The floor of a small jewelry box carries a drawer that slides on its top face, and holds a partition that stops the drawer. 50,000 a year.

- The side boards' inner faces are 106.6 mm apart. The back's inner face is 110.6 mm behind the front edge. All three can take a rebate up to 1.5 mm deep along their lower edges, as high as the floor needs.
- The floor's front edge is flush with the sides' front edges.
- The partition is 3 mm thick (±0.2) and 105.6 mm long. It stands upright, with its front face 84.6 mm behind the front edge, and must not shift when the drawer is slammed.
- When the box is lifted, 10 N may press on the middle. The drawer has 0.6 mm of play in height, which the floor's sag must not use up.
- Dry room. The top shows only while the drawer is out and may stay plain there; the underside gets a cover sheet.

This board shows only while the drawer is out, so plain MDF, routed from sheet and glued bare, will do. It reaches 1.5 mm into the rebates of sides and back, which makes it 109.6 x 112.1 mm and gives the glue a step to hold on.

I take 4 mm. Over the 106.6 mm span, 10 N in the middle bends it by 10 x 106.6³ / (48 x 2,500 x 597) = 0.17 mm, well inside the drawer's 0.6.

The partition stands in a groove, as a butt joint would have only glue against a slammed drawer. The groove is 1.5 mm deep and leaves 2.5 mm below it; in a 3 mm board only 1.5 would be left. It is 3.3 mm wide, for the sheet's tolerance and some glue. Its front edge lies at 84.6 mm, so the partition is set against that edge. The groove runs out at both ends, so the cutter passes straight through.

The part in OpenSCAD (millimetres):

```openscad
// Floor.

$fn = 96;

WIDTH = 115;
SKIN = 0.2;
BOARD = 4; // MDF
THIN = 3;
REBATE = 1.5;
SLACK = 0.3; // in a groove, for the glue and the sheet's tolerance of 0.2
OUT = WIDTH / 2 - SKIN; // middle to the boards' outer faces
IN = OUT - BOARD;
HOUSED = 2 * (IN + REBATE);
BAY_Y = IN - 26;
eps = 0.01;

module floor_board() {
    translate([-HOUSED / 2, 0, 0])
        cube([HOUSED, OUT + IN + REBATE, BOARD]);
}

module groove() {
    translate([-HOUSED / 2 - eps, OUT + BAY_Y, BOARD - REBATE])
        cube([HOUSED + 2 * eps, THIN + SLACK, REBATE + eps]);
}

difference() {
    floor_board();
    groove();
}
```
